Each needle valve on our gas distributor stands on a short pipe, and there are three to a machine, so 9,000 a year.

Measure from the distributor's flat top. Below it is a socket 10 mm across and 5.5 deep, over a 5 mm passage. Above, the valve is a lying cylinder 18 mm across with its axis at 45; a socket 10 mm across and 3.5 deep is sunk into its underside. Both joints are silver-brazed. Two of the pipes stand only 22 mm apart.

The pipe carries oxygen at 5 bar or propane at 0.5, and is tested at 10. A hose leaves the valve upward, and someone may pull its end, 92 mm above the distributor, sideways with 100 N. The pipe is the only thing that holds the valve up.

The pull on the hose governs, not the gas. At the foot it gives 100 N x 92 mm = 9.2 N m. On a 9.9 mm spigot with a 4 mm bore that is 99 MPa, without counting the help of the shoulder. Brazing softens brass, so this margin is thin. It is why the bore stays at 4 mm, and why a broad shoulder sits on the distributor.

That shoulder is the bar itself: 14 mm hexagon, left full for the lowest 14 mm. Its corners measure 16.2 mm, so neighbours 22 mm apart still clear each other. Above it the pipe is turned to 12 mm, where the stress is 46 MPa.

The shoulders are 36 mm apart, which puts the valve's axis at 45. The lower spigot is 5 mm long and the upper 3.5. Both are 0.1 mm smaller than their sockets, a gap that silver solder fills. C360 hexagon bar makes the piece by turning alone.

CAD program (build123d, mm):

```python
"""Valve riser."""

from build123d import *

UP = (0, 0, 1)
SPIGOT_D = 9.9
SPIGOT_LENGTH = 3.5
RISER_H, RISER_AF, RISER_BORE = 36, 14, 4
RISER = [(9.2, -5), (SPIGOT_D, -4.6), (SPIGOT_D, 0), (16.5, 0), (16.5, 14), (12, 15.5), (12, RISER_H), (SPIGOT_D, RISER_H),
         (SPIGOT_D, RISER_H + SPIGOT_LENGTH - 0.4), (9.2, RISER_H + SPIGOT_LENGTH)]


def outline(corners, plane=Plane.XY, inset=0):
    """A polygon with rounded corners."""
    flat = [corner[:2] for corner in corners]
    clockwise = sum(a[0] * b[1] - a[1] * b[0] for a, b in zip(flat, flat[1:] + flat[:1])) < 0
    with BuildSketch(plane) as sketch:
        Polygon(*(flat[::-1] if clockwise else flat), align=None)
        for x, y, *radius in corners:
            if radius:
                fillet(sketch.vertices().sort_by_distance((x, y, 0))[0], radius[0])
        if inset:
            offset(amount=-inset, kind=Kind.INTERSECTION)
    return sketch.sketch


def half_section(outside, inside=None, plane=Plane.XY):
    """The half section of a round piece about the plane's normal; solid if it has no inside."""
    inside = inside or [(0, outside[0][1])]
    if inside[0][0] == 0:
        inside = [(0, outside[0][1]), *inside]
    if inside[-1][0] == 0:
        inside = [*inside, (0, outside[-1][1])]
    corners = list(dict.fromkeys((d / 2, z) for d, z in [*outside, *reversed(inside)]))
    return outline(corners, Plane(plane.origin, plane.x_dir, -plane.y_dir))


def turn(outside, inside=None, at=(0, 0, 0), along=UP, mode=Mode.ADD):
    """Revolves a profile about a line."""
    revolve(half_section(outside, inside, Plane(at, z_dir=along)), Axis(at, along), mode=mode)


def straight(d, start, end):
    return [(d, start), (d, end)]


def through(d, profile):
    return straight(d, profile[0][1], profile[-1][1])


def hexagon(af, z=0):
    with BuildSketch(Plane.XY.offset(z)) as sketch:
        RegularPolygon(af / 2, 6, major_radius=False)
    return sketch.sketch


with BuildPart() as riser:
    turn(RISER, through(RISER_BORE, RISER))
    extrude(hexagon(RISER_AF), 2 * RISER_H, both=True, mode=Mode.INTERSECT)

result = riser.part
```
